Please design the first gear on the motor that turns a floor robot's main brush.

The motor's shaft is 2.3 mm thick, with a knurl whose crests stand at 2.33 mm between 3.4 and 7.9 mm from the motor's face. The mating gear is acetal: module 0.5, 48 teeth, 20°, profile shift −0.3, on a centre 15 mm away. Its teeth lie between 4.6 and 7.6 mm from the same face. The gear case leaves room from 2 to 13.5 mm.

The motor runs at 8,700 rpm. It gives 9 N mm in normal work and 38 N mm when hair jams the brush. The mesh is greased once and has to last 1,000 hours. 100,000 a year.

Twelve teeth give 4:1 at a centre distance of 0.5 × 60 / 2 = 15 mm. So few teeth would be undercut at 20°; a shift of +0.3 just avoids that and matches the gear's −0.3.

The tooth load is small: 38 / 3 = 13 N at a jam. The grip on the shaft and the wear decide the material. A plastic pinion would creep on the knurl, and acetal on acetal wears. In steel, 1.4 mm remains between bore and tooth root, enough for a press fit.

At this number I mould it from steel powder, which forms the shifted teeth directly. Sintering does not hold a bore to the hundredths that a 0.03 mm press needs, so the bore is reamed to 2.3 mm. One end has a 0.3 mm lead-in for pressing. The pinion is 4.5 mm long and overlaps the gear's 3 mm face on both sides.

The part in build123d (millimetres):

```python
"""Brush pinion. z = 0 is the end with the lead-in, 3.4 mm from the motor's face; z runs away from the motor."""

from functools import cache
from math import acos, cos, degrees, pi, radians, sin, tan
from build123d import *

DRAFT = 1.0
STAGE_1 = (0.5, 12, 48)
SHIFT = 0.3
BACKLASH = 0.08
FACE_385 = (2.3, 10.0, 16.0, 2.5)


def polar(r, angle, about=(0, 0)):
    return about[0] + r * cos(radians(angle)), about[1] + r * sin(radians(angle))


def rise(angle):
    return tan(radians(angle))


def upward(face):
    return face if face.normal_at().Z > 0 else Face(Wire([edge.reversed() for edge in face.outer_wire().order_edges()][::-1]))


def teeth(module, count, shift):
    """An involute spur gear of 20 degrees, with a tooth on the x axis."""
    pressure, pitch = radians(20), module * count / 2
    base, tip, root = pitch * cos(pressure), pitch + module * (0.95 + shift), pitch - module * (1.25 - shift)
    involute = lambda a: tan(a) - a
    half = lambda r: degrees((pi / 2 + 2 * shift * tan(pressure) - BACKLASH) / count + involute(pressure) - involute(acos(min(base / r, 1))))
    foot, edges = max(root, base), []
    flank = (root if foot - root < 0.25 * module else foot, (foot + tip) / 2, tip)
    for k in range(count):
        mid, following = 360 * k / count, 360 * (k + 1) / count
        up, down = [polar(r, mid - half(r)) for r in flank], [polar(r, mid + half(r)) for r in flank[::-1]]
        edges += [Edge.make_line(polar(root, mid - half(root)), up[0])] if flank[0] > root else []
        edges += [Edge.make_three_point_arc(*up), Edge.make_line(up[2], down[0]), Edge.make_three_point_arc(*down)]
        edges += [Edge.make_line(down[2], polar(root, mid + half(root)))] if flank[0] > root else []
        edges.append(Edge.make_line(polar(root, mid + half(root)), polar(root, following - half(root))))
    return Face(Wire(edges))


def prism(face, z0, z1, draft=DRAFT):
    """The outline at z0, drawn to z1 and narrowing by the draft."""
    way = Vector(0, 0, abs(z1 - z0))
    solid = Solid.extrude_taper(upward(face), way, draft) if draft else Solid.extrude(face, way)
    return Pos(0, 0, z0) * (solid if z1 > z0 else solid.mirror(Plane.XY))


def cone(d0, d1, z0, z1, at=(0, 0)):
    foot = Plane((*at, z0), x_dir=(1, 0, 0), z_dir=(0, 0, 1 if z1 > z0 else -1))
    return Solid.make_cylinder(d0 / 2, abs(z1 - z0), foot) if d0 == d1 else Solid.make_cone(d0 / 2, d1 / 2, abs(z1 - z0), foot)


def post(d, z0, z1, at=(0, 0), draft=DRAFT):
    """A drafted post from its root z0 to its tip z1, where it measures d."""
    return cone(d + 2 * abs(z1 - z0) * rise(draft), d, z0, z1, at)


def pad(face, z0, z1, draft=DRAFT):
    add(prism(face, z0, z1, draft))


def holes(points, d, z0, z1, draft=0.0):
    add([post(d, z0, z1, at, draft) for at in points], mode=Mode.SUBTRACT)


def cut(*tools):
    add(list(tools), mode=Mode.SUBTRACT)


def lead_ins(points, d, z, way, size=0.3):
    """Chamfers at the mouths of holes that run from z the given way."""
    cut(*(cone(d + 2 * size, d - size, z, z + way * 1.5 * size, at) for at in points))


CENTRE = [(0, 0)]


def pinion_teeth(stage):
    return teeth(stage[0], stage[1], SHIFT)


PINION_L = 4.5


def pinion(face, stock=0.0):
    """Steel, against the acetal gear; reamed to the motor's shaft, and pressed on its knurl."""
    with BuildPart() as part:
        pad(pinion_teeth(STAGE_1), 0, PINION_L, 0)
        holes(CENTRE, face[0] - stock, 0, PINION_L)
        lead_ins(CENTRE, face[0], 0, 1)
    return part.part


@cache
def make_brush_pinion():
    return pinion(FACE_385)


result = make_brush_pinion()
```
